This is the middle key of three on a robot vacuum's top; the owner presses it to switch the robot on. Heights are from the underside of the top cover.

The cover is 2 mm thick, with a 21 mm round hole for this key. To the left and right the hole runs on into the openings of the two side keys, whose edges follow a 20.6 mm circle about our key. Below the cover, the deck leaves a round space of 24 mm, 2 mm deep.

The switch's button is on the key's axis, with its top 3.9 mm down. It travels 0.3 mm and clicks at 1.6 N. The board's face lies 6.4 mm down.

The key must not fall out, and the cover must never hold the switch pressed. We need 50,000 a year, for dry rooms and greasy fingers.

The key is a hollow cap, moulded in PC, which stays tough in a thin wall. It is 20 mm across, 0.5 mm clear of the cover's hole, and stands 0.4 mm proud so that a finger finds it.

It can't have a full flange, since the side keys lie close on both sides. Two ears, 7 mm wide, reach 1.6 mm out at front and back only, and catch under the cover. Their tops lie 0.4 mm below it, so the cover cannot push the key onto its switch.

A 3 mm stem in the middle rests on the button and carries the key. The top is 1.5 mm thick and the side wall 1.4 mm, but the solid stem is twice as thick as the top it hangs from. As drawn, it will leave a sink mark in the middle of the face that the owner sees. Before the mould is made, the stem must become a cross, still 3 mm across, of two ribs 0.8 mm thick, about half the top's thickness. The sides taper by 2 degrees, which frees them from the mould and from the hole.

CAD program (CadQuery, mm):

```python
"""Power key, drawn about its own axis. The underside of the top cover is at z = 76."""

import cadquery as cq

DRAFT = 0.6
BOARD_T = 1.6
POWER_KEY_D = 20
KEY_Z = 78.4
KEY_FLANGE_Z = 74.4
KEY_BOARD_Z = 68
TACT_H = 2.5

outline = (
    cq.Workplane("XY", origin=(0, 0, KEY_FLANGE_Z + 1.2))
    .circle(POWER_KEY_D / 2)
    .extrude(KEY_Z - KEY_FLANGE_Z - 1.2, taper=2)
)

base = cq.Workplane("XY", origin=(0, 0, KEY_FLANGE_Z))
tabs = (
    base.circle((POWER_KEY_D + 3.2) / 2)
    .extrude(1.2)
    .intersect(base.rect(7, 40).extrude(1.2))
)
flange = base.circle(POWER_KEY_D / 2).extrude(1.2).union(tabs)

pocket = base.circle(POWER_KEY_D / 2 - 1.4).extrude(KEY_Z - 1.5 - KEY_FLANGE_Z)

# the stem narrows downwards to the tact switch
stem = (
    cq.Workplane("YX", origin=(0, 0, KEY_Z - 1.5))
    .circle(3 / 2)
    .extrude(KEY_Z - 1.5 - (KEY_BOARD_Z + BOARD_T + TACT_H), taper=DRAFT)
)

result = outline.union(flange).cut(pocket).union(stem)
```
